One pin is to serve as fixed axle in ten places of a toy rover: four wheels, four idlers and two worm gears. That makes 600,000 a year.

Measure from the floor of the blind hole that holds it. The holes are 1.48 mm in nylon, and 5.0 mm deep for a wheel, 9.7 for an idler and 3.8 for a worm gear. The turning part has a 1.65 mm bore and in all three places ends 11.8 mm from the floor. It must stay on, with about 0.2 mm of play.

At a wheel, the outer end lies in a recess 3.2 mm across and 1.0 mm deep, and must not stand out of it, because the hub can come close to the floor. The worst load is a knock of 30 N across the pin, 8.0 mm from the floor. Indoor air, fingers and dust.

Ten places share one stack height, so one length does for all: 12 mm under the head. Pushed to the floor of its hole, the pin leaves 0.2 mm of play, with no gauge in assembly.

At 600,000 a year it is headed from wire in one blow. The head is 2.8 mm across and 0.6 high. It overlaps the 1.65 mm bore all round and ends 0.2 mm inside the wheel's recess. Its edge is rounded by 0.2 mm.

The shank is 1.5 mm. A knock of 30 N acts 3.0 mm outside the mouth of the wheel's hole, so bending is 90 N mm / 0.33 mm³ = 270 MPa. I use a boron steel, hardened and tempered, so that the pin stays straight with a reserve for harder knocks.

The tip has a 0.15 mm chamfer to find the hole. A knurl on the last 3.5 mm grips the nylon, short enough for the shallowest hole.

The model, in build123d:

```python
"""Axle pin. The knurl on the last 3.5 mm of its tip is not drawn; the origin is under the head."""

from build123d import *

PIN_D = 1.5
AXLE_L = 12
AXLE_HEAD_D = 2.8
AXLE_HEAD_H = 0.6
AXLE_HEAD_R = 0.2
SHAFT_POINT = 0.15
UP = (Align.CENTER, Align.CENTER, Align.MIN)
DOWN = (Align.CENTER, Align.CENTER, Align.MAX)

with BuildPart() as pin:
    Cylinder(PIN_D / 2, AXLE_L, align=DOWN)
    chamfer(pin.edges().sort_by(Axis.Z)[0], SHAFT_POINT)
    Cylinder(AXLE_HEAD_D / 2, AXLE_HEAD_H, align=UP)
    fillet(pin.edges().sort_by(Axis.Z)[-1], AXLE_HEAD_R)

result = pin.part
```
